- Last turning piece of a welding robot's wrist; the torch bolts to it and the torch hose passes through it.
- Datum: front face. Torch adapter: 90 mm register, six M6 on a 79 mm circle, one 6 mm locating pin on that circle, midway between two screws.
- Behind the face, in mm: fixed seal ring from 12; its lip, for a 70 shaft, at 13–21; crossed roller bearing, 60 bore, at 25–38; gear, 56 bore, at 38–76; circlip 55 x 2 behind it; lip seal for a 55 shaft at 81–89.
- A plastic hose liner slides in from the front: 47.8 outside, with a collar 53.6 across and 3 thick that must lie flush.
- Load: 15 kg centred 50 mm ahead of the face; 30 N·m peak torque.
- Grease inside, spatter outside. 400 a year.

The liner sets a 48 mm bore, and bearing and gear set the outside, so the walls are thin and the steel has to be good: 42CrMo4, turned from hollow bar. The seats for bearing and gear are ground, and so are the tracks of both lip seals, by plunge grinding, since a turned spiral would pump grease past the lips.

The front flange is 10 mm thick, which leaves 2 mm to the fixed seal ring and gives the M6 threads 10 mm. A recess 54 mm across and 3 mm deep takes the liner's collar. Behind it the diameters step down from 70 to 60, 56 and 55, so seals, bearing and gear go on from the rear. The part is 93 mm long.

The rear edge enters the 55 seal against the lip, and such a lip needs it narrowed to 51 mm; a 1 mm chamfer at 45° would narrow it only to 53. So this edge has a 30° lead-in, 2 mm deep and 3.5 mm long. Its corner is rounded with a radius of 1 mm, and the rounding ends 0.2 mm behind the seal. The bore's rear chamfer is only 0.5 mm, which leaves a rim 1 mm wide at the end.

A standard key for this diameter would cut into the bore. A low one, 4 x 4 x 20 mm, leaves 1.6 mm of steel under it. At 30 N·m it passes 1.07 kN; over 16 mm of straight flank, 1.6 mm high, that is 42 MPa. The circlip groove leaves 2 mm of wall, behind the bearing where little load passes.

The model, in CadQuery:

```python
"""Tool flange. Its axis is z, which points to the rear; the origin is the wrist's centre, so the front face lies at z = -135."""

import cadquery as cq


def pilot(d):
    """The radius of a spigot that centres in a bore of that diameter."""
    return (d - PILOT_PLAY) / 2


KEY = {56: (4, 4)}  # shaft: width, height; the hollow shafts take low keys
PILOT_PLAY = 0.12
TIGHT = 0.04
DOWEL = (6, 16)
FLANGE_AHEAD = 135
FLANGE_WHEEL_END = -59
TILT_PLATE_BACK = -42
BARREL_FACE = -110
FLANGE_D = 90
FLANGE_BORE = 48
FLANGE_CIRCLE = 79
CIRCLIP_GROOVE = 52
CIRCLIP_SLOT = 2.15
LINER_COLLAR = 3 - FLANGE_AHEAD
LIP_RAMP, LIP_RAMP_END, LIP_RAMP_ROUNDING = TILT_PLATE_BACK - 3.5, 51, 1  # start, end diameter and corner radius of the 30 degree lead-in for the 55 seal's lip
TOOL_FLANGE = [(27, -FLANGE_AHEAD, 0.5), (pilot(FLANGE_D), -FLANGE_AHEAD, 0.5), (pilot(FLANGE_D), -125, 0.5), (35, -125), (35, BARREL_FACE, 0.5), (30, BARREL_FACE), (30, -97.2, 0.3),
               (28 + TIGHT / 2, -97.2), (28 + TIGHT / 2, -61), (27.65, FLANGE_WHEEL_END), (CIRCLIP_GROOVE / 2, FLANGE_WHEEL_END), (CIRCLIP_GROOVE / 2, FLANGE_WHEEL_END + CIRCLIP_SLOT),
               (27.5, FLANGE_WHEEL_END + CIRCLIP_SLOT), (27.5, LIP_RAMP), (LIP_RAMP_END / 2, TILT_PLATE_BACK), (FLANGE_BORE / 2, TILT_PLATE_BACK, 0.5), (FLANGE_BORE / 2, LINER_COLLAR, 0.5), (27, LINER_COLLAR)]
FLANGE_KEY = (-84, -64)
ADAPTER_SCREW_D = 6


def chamfered(profile):
    """The points of a turned profile with its chamfers cut."""
    points = []
    for before, corner, after in zip(profile[-1:] + profile[:-1], profile, profile[1:] + profile[:1]):
        here = cq.Vector(*corner[:2])
        points += [here + (cq.Vector(*n[:2]) - here).normalized() * corner[2] for n in (before, after)] if corner[2:] else [here]
    return [(p.x, p.y) for p in points]


def key_top(shaft):
    return shaft / 2 + 0.4 * KEY[shaft][1]


def key_shape(shaft, span):
    """A round-ended key on the +x side of a shaft, or its seat."""
    width, height = KEY[shaft]
    return (
        cq.Workplane("YZ", origin=(key_top(shaft) - height, 0, sum(span) / 2))
        .slot2D(span[1] - span[0], width, 90)
        .extrude(height)
    )


flange = (
    cq.Workplane("XZ")
    .polyline(chamfered(TOOL_FLANGE))
    .close()
    .revolve(360, (0, 0, 0), (0, 1, 0))
    .edges()
    .filter(lambda edge: abs(edge.Center().z - LIP_RAMP) < 0.01)
    .fillet(LIP_RAMP_ROUNDING)
)
flange = flange.cut(key_shape(56, FLANGE_KEY))

front = cq.Workplane("XY", origin=(0, 0, -FLANGE_AHEAD))
screw_holes = front.polarArray(FLANGE_CIRCLE / 2, 0, 360, 6).circle(ADAPTER_SCREW_D / 2).extrude(10)
dowel_hole = front.center(0, FLANGE_CIRCLE / 2).circle(DOWEL[0] / 2).extrude(10)

result = flange.cut(screw_holes).cut(dowel_hole)
```
